Piston of a double-acting air gripper, 0.7 MPa, in an anodised 16 mm bore. 20,000 a year. Sizes start at its rear face.
- It carries a double-acting seal, 9.8 mm inside and 2.1 mm wide.
- In front of the seal sit a ring magnet (15 × 9 × 4 mm) and a rubber washer that needs a 1.2 mm gap, both closed in by a flat disc 1.6 mm thick.
- The rod's 5.97 mm spigot comes through the disc and reaches 3.4 mm beyond it, with an O-ring round it that seals in a 6 mm hole.
- An M3 × 10 cap screw (head 5.5 × 3 mm) from the rear pulls rod, disc and piston together.
- At the end of the closing stroke the rear face lands on a 10 mm metal boss, chamfered 0.2 mm, with 106 N of air behind it.

All working diameters must run true to each other, so I turn lands, groove, hub and rod socket in one chucking, from 6061-T6, and anodise it for sliding.

The head is 15.9 mm, with a groove 10 mm in diameter and 2.5 mm wide between two 1.3 mm lands. From it an 8.85 mm hub stands 5.2 mm forward: 4 mm for the magnet and 1.2 mm for the washer. The disc clamps on the hub's end, so the magnet feels only the washer's push.

The socket is 4 mm deep. The spigot stops 0.6 mm short of its floor, which leaves the clamping to the disc.

The screw's head lies in a 6 mm recess, 3.4 mm deep, and so 0.4 mm below the landing face. The face bears on the boss between 6.4 and 9.6 mm: 106/40 = 2.6 MPa. Between recess and socket 2.9 mm of metal remains under the head.

The part in build123d (millimetres):

```python
"""Piston."""

from math import radians, tan
from build123d import *

DRILL_POINT = 140
EDGE = 0.2  # the mouth of the screw's recess
LEAD_IN = 0.3
BORE_D = 16
PISTON_D, PISTON_LAND = BORE_D - 0.1, 1.3
PISTON_GROOVE_D, PISTON_GROOVE_W = 10, 2.5
PISTON_HEAD = 2 * PISTON_LAND + PISTON_GROOVE_W
MAGNET_BORE = 9
MAGNET_L = 4
WASHER_FITTED = 1.2
HUB_D = MAGNET_BORE - 0.15
PISTON_L = PISTON_HEAD + MAGNET_L + WASHER_FITTED
SOCKET_D, SOCKET_DEPTH = 6, 4
SCREW_CLEAR_D, SCREW_SINK_D, SCREW_SINK_DEPTH = 3.4, 6, 3.4
ON_BASE = (Align.CENTER, Align.CENTER, Align.MIN)


def half_section(points):
    """The half section of a round piece, from (radius, z) corners."""
    with BuildSketch(Plane.XZ) as section:
        Polygon(*points, align=None)
    return section.sketch


def point_length(d, angle=DRILL_POINT):
    """Length of a drill's cone."""
    return d / 2 / tan(radians(angle / 2))


def drilled(d, depth, mouth=0.0, angle=DRILL_POINT):
    """The room of a drilled hole that runs down from z = 0."""
    rim = [(d / 2 + mouth, 0), (d / 2, -mouth)] if mouth else [(d / 2, 0)]
    with BuildPart() as hole:
        revolve(half_section([(0, 0), *rim, (d / 2, -depth), (0, -depth - point_length(d, angle))]), Axis.Z)
    return hole.part


def rims(part, d, *heights):
    """The round edges of diameter d about Z at these heights."""
    return [edge for edge in part.edges().filter_by(GeomType.CIRCLE)
            if abs(2 * edge.radius - d) < 1e-4 and any((edge.arc_center - Vector(0, 0, z)).length < 1e-4 for z in heights)]


def ring(outer, bore, length):
    with BuildPart() as piece:
        with BuildSketch():
            Circle(outer / 2)
            Circle(bore / 2, mode=Mode.SUBTRACT)
        extrude(amount=length)
    return piece.part


def tail_face(x, y):
    return Plane((x, y, 0), z_dir=(0, 0, -1)).location


with BuildPart() as piston:
    Cylinder(PISTON_D / 2, PISTON_HEAD, align=ON_BASE)
    Cylinder(HUB_D / 2, PISTON_L, align=ON_BASE)
    chamfer(rims(piston, PISTON_D, 0, PISTON_HEAD) + rims(piston, HUB_D, PISTON_L), LEAD_IN)
    with Locations((0, 0, PISTON_LAND)):
        add(ring(BORE_D, PISTON_GROOVE_D, PISTON_GROOVE_W), mode=Mode.SUBTRACT)
    Hole(SCREW_CLEAR_D / 2)
    with Locations((0, 0, PISTON_L)):
        add(drilled(SOCKET_D, SOCKET_DEPTH, LEAD_IN, angle=180), mode=Mode.SUBTRACT)
    with Locations(tail_face(0, 0)):
        add(drilled(SCREW_SINK_D, SCREW_SINK_DEPTH, EDGE, angle=180), mode=Mode.SUBTRACT)

result = piston.part
```
